A palletizing robot arm stands on four welded columns of 80 mm square tube, and needs a true seat on top of them although the frame moves by some millimetres as it is welded. With the arm's upright axis as zero, the columns' centres lie at x = -150 and 75 mm and y = -140 and 140 mm; the arm's round foot measures 228 mm, with six M12 threads on a 200 mm circle, the first on the x axis, and two 8 mm dowels on the same circle on the y axis, and its 58 mm cable plug comes in from below. The arm tilts the seat with up to 1,550 N m in any direction and twists it with 1,140 N m; 200 are needed a year.

A seat made before welding would end up tilted, so it is milled afterwards: 5 mm deep into a 30 mm plate, which leaves stock for the frame's errors and 25 mm of steel under the foot. S235 welds readily to the columns.

The outline, 320 x 380 mm, stands 7 to 10 mm beyond the columns, as a ledge for the weld. It is centred on them, so the seat lies 38 mm off its middle. The seat is 234 mm wide, 3 mm clear of the foot all round, because the dowels locate the arm.

Tilting pulls the hardest loaded screw with 4 x 1,550 / (6 x 0.2) = 5.2 kN, which is light for M12. The screws go in from below, and the two nearest the columns have 4 mm between an 18 mm head and the tube. A fillet weld on the tube's 4 mm wall would fill that gap, and the frame strays besides, so a head could land on the bead. The weld therefore leaves 40 mm of the column's side bare beside each of these two heads, from x = 35 to 75 mm with the corner included, and the gap stays free for the frame's error. Both columns keep seven eighths of their weld. A 150 mm hole in the middle lets the plug and a hand through.

CAD program (build123d, mm):

```python
"""Pedestal plate. The seat of the base is milled into it after welding, deep enough for what the frame strays in height and tilt.

The origin is the middle of the plate's underside; the arm's upright axis stands at x = 38."""

from build123d import *

BASE_X = 245
BASE_D = 228
FOOT_PCD = 200
FOOT_M = 12
FOOT_BOLTS = 6
FOOT_DOWEL = 8
TOP_PLATE, TOP_PLATE_X, TOP_PLATE_R, TOP_PLATE_HOLE, FACING, BASE_ROOM = (320, 380, 25), 207, 16, 150, 5, BASE_D + 6
CLEARANCE = {2.5: 2.9, 3: 3.4, 4: 4.5, 5: 5.5, 6: 6.6, 8: 9, 10: 11, 12: 13.5, 16: 17}
FLIP = Rot(180, 0, 0)


def up(z):
    return Pos(0, 0, z)


def bolt_circle(at, pcd, count, start=None, flip=False):
    """Places on a circle, half a pitch off the x axis unless a start is given. z points out of the work."""
    start = 180 / count if start is None else start
    return [at * Rot(0, 0, start + k * 360 / count) * Pos(pcd / 2, 0, 0) * (FLIP if flip else Pos()) for k in range(count)]


def drill(places, d, depth):
    with Locations(*places):
        Cylinder(d / 2, depth, align=(Align.CENTER, Align.CENTER, Align.MAX), mode=Mode.SUBTRACT)


def foot_bolts(at):
    return bolt_circle(at, FOOT_PCD, FOOT_BOLTS, 0, flip=True)


def foot_dowels(at, flip=False):
    return bolt_circle(at, FOOT_PCD, 2, 90, flip)


BASE_ON_PLATE = Pos(BASE_X - TOP_PLATE_X, 0, 0)

t = TOP_PLATE[2]
with BuildPart() as plate:
    with BuildSketch():
        RectangleRounded(*TOP_PLATE[:2], TOP_PLATE_R)
    extrude(amount=t + FACING)
    drill([BASE_ON_PLATE * up(t + FACING)], BASE_ROOM, FACING)
    drill([BASE_ON_PLATE * up(t)], TOP_PLATE_HOLE, t)
    # For the drawing: no weld on the columns' sides at y = -100 and 100 from x = 73 to 113, corner included; a screw head sits 4 mm from each
    drill(foot_bolts(BASE_ON_PLATE), CLEARANCE[FOOT_M], t)
    drill(foot_dowels(BASE_ON_PLATE * up(t)), FOOT_DOWEL, t)

result = plate.part
```
